Two brush rollers of a robot vacuum lie side by side in a trough. Their driven ends plug into gears; this part carries the idle ends. The owner must be able to remove it with one screwdriver to lift the rollers out.

Datum: the bristle roller's axis at the trough's end face; x outward, y forward, z toward the floor.

- Journals 4 mm in diameter at (y 0, z 0) and (38.5, 9), reaching to x 4.2. They run in bushes 4 x 8 x 4 mm.
- The trough offers a shelf at z −26.3 with an M3 threaded insert at (x 5.6, y −12.5), and a tongue 6 mm wide at y 38.5, z −9.5 to −7.5, reaching to x 3.
- The gear case at the other end glides on the floor along a line from (y −19.5, z 21) to (46.5, 23.5). This end must ride level with it, carrying about 2 N.
- Room outward ends at x 15.9, removal included.
- Hair and grit; 50,000 a year.

Removal sets the width. The part must slide outward until its bushes leave the journals, which takes 4.3 mm. It is 11.1 mm wide, so the slide ends at 15.4 mm, inside the 15.9 available. The same movement clears the 3 mm tongue.

It is an injection-moulded ABS box, open toward the shelf, and a slide in the mould forms the two bush seats. The seats are 7.92 mm for an 8 mm press fit. Ribs behind them keep the bushes from creeping outward.

One M3 x 30 screw sits in a deep well and runs down to the shelf's insert, which stands repeated use better than a thread cut in plastic. The tongue fits a 6.4 mm slot and stops the part from turning about its single screw.

The floor side follows the gear case's line, with 3 mm radii at its corners so that it glides over carpet.

The part in CadQuery (millimetres):

```python
"""Roller retainer. With its screw out it is drawn off the journals and lifted, and the rollers follow.

The axes run as in the brief, but from the robot's origin: the brief's datum lies at (95.7, -45.5, 60) here."""

import cadquery as cq

WALL = 2
RIB_DRAFT = 0.6
THIN_CORNER, RIB_ROOT = 0.8, WALL / 4  # radii of inside corners: between thin walls, and at the foot of a rib
BUSH_PRESS = 0.08
DECK_RIGHT = 95.7
DECK_X = 106.5
ROLLER_AT = (-45.5, 60)
BEATER_AT = (-7, 69)
ROLLER_ROOM, BEATER_ROOM = 26.3, 16.5
TROUGH_Z = ROLLER_AT[1] - ROLLER_ROOM
RAIL = [(1, 83.5), (-65, 81)]
RETAINER_SCREW = (101.3, -58)
RETAINER_SEAT = 58.5
INSERT = (3, 4, 5.7)
ROLLER_BUSH = (4, 8, 4)
BUSH_X = DECK_RIGHT + 0.25


def facing(x, y, z0, z1):
    """A workplane at z0 that looks towards z1."""
    return cq.Workplane(cq.Plane(origin=(x, y, z0), xDir=(1, 0, 0), normal=(0, 0, z1 - z0)))


def tapered(x0, x1, y0, y1, z0, z1):
    """The rectangle at z0, drawn to z1 and narrowing on the way."""
    return (
        facing((x0 + x1) / 2, (y0 + y1) / 2, z0, z1)
        .rect(x1 - x0, y1 - y0)
        .extrude(abs(z1 - z0), taper=RIB_DRAFT)
    )


def centred(wide, long, at, z0, z1):
    return tapered(at[0] - wide / 2, at[0] + wide / 2, at[1] - long / 2, at[1] + long / 2, z0, z1)


(x, y), recess_z = RETAINER_SCREW, 74.5
side_view = (
    cq.Workplane("YZ", origin=(90, 0, 0))
    .polyline([(-80, TROUGH_Z), (14, TROUGH_Z), (14, 69.7), *RAIL, (-80, 69)])
    .close()
    .extrude(30)
    .edges("|X")
    .edges(">>Z[-1] or >>Z[-2]")
    .fillet(3)
)

retainer = tapered(DECK_RIGHT, DECK_X + 0.3, -73.5, 10, TROUGH_Z, 90)

# the long room follows the rail; its top runs smoothly round the bend
long_room = (
    tapered(DECK_RIGHT + 3.3, DECK_X - 1.6, y + 8.2, 8, TROUGH_Z, 90)
    .intersect(side_view.translate((0, 0, -2.3)))
    .faces("<X or >X or <Y or >Y")
    .edges("not <Z")
    .fillet(THIN_CORNER)
)
retainer = retainer.cut(long_room)
for y0, y1, z in (
    (-71.5, y - 7.2, recess_z),
    (-71, y - 3.7, RETAINER_SEAT),
    (y + 3.7, y + 9.2, RETAINER_SEAT),
):
    room = tapered(DECK_RIGHT + 2, DECK_X - 1.6, y0, y1, TROUGH_Z, z - WALL)
    retainer = retainer.cut(room.edges("not <Z").fillet(THIN_CORNER))

for axis_y, axis_z in (ROLLER_AT, BEATER_AT):  # ribs that the bushes seat on
    for aside in (-3.5, 3.5):
        rib_y = axis_y + aside
        retainer = retainer.union(
            tapered(DECK_RIGHT + 2, BUSH_X + ROLLER_BUSH[2] + 1.6, rib_y - 1, rib_y + 1, 84, axis_z - 5)
        )
retainer = retainer.intersect(side_view)

# the screw's well, the recess beside it and the screw's hole, which narrows so that its pin draws
well = centred(7.2, 11.6, (x, y), RAIL[0][1], RETAINER_SEAT).edges("not >Z").fillet(RIB_ROOT)
recess = centred(7.2, 4.6, (x, y - 9.7), RAIL[0][1], recess_z)
pilot = (
    facing(x, y, RETAINER_SEAT, TROUGH_Z)
    .circle((INSERT[0] + 0.9) / 2)
    .extrude(RETAINER_SEAT - TROUGH_Z, taper=RIB_DRAFT)
)
retainer = retainer.cut(well).cut(recess).cut(pilot)

# The seats of the two bushes, and the slot for the trough's tongue.
opening_depth = BUSH_X + ROLLER_BUSH[2] - (DECK_RIGHT - 1)
seats = (
    cq.Workplane("YZ", origin=(DECK_RIGHT - 1, 0, 0))
    .pushPoints([ROLLER_AT, BEATER_AT])
    .circle((ROLLER_BUSH[1] - BUSH_PRESS) / 2)
    .extrude(opening_depth)
)
tongue_z0, tongue_z1 = BEATER_AT[1] - BEATER_ROOM - WALL - 0.2, BEATER_AT[1] - BEATER_ROOM + 0.5
tongue = (
    cq.Workplane("YZ", origin=(DECK_RIGHT - 1, 0, 0))
    .moveTo(BEATER_AT[0], (tongue_z0 + tongue_z1) / 2)
    .rect(2 * 3.2, tongue_z1 - tongue_z0)
    .extrude(opening_depth)
)
retainer = retainer.cut(seats).cut(tongue)

result = retainer
```
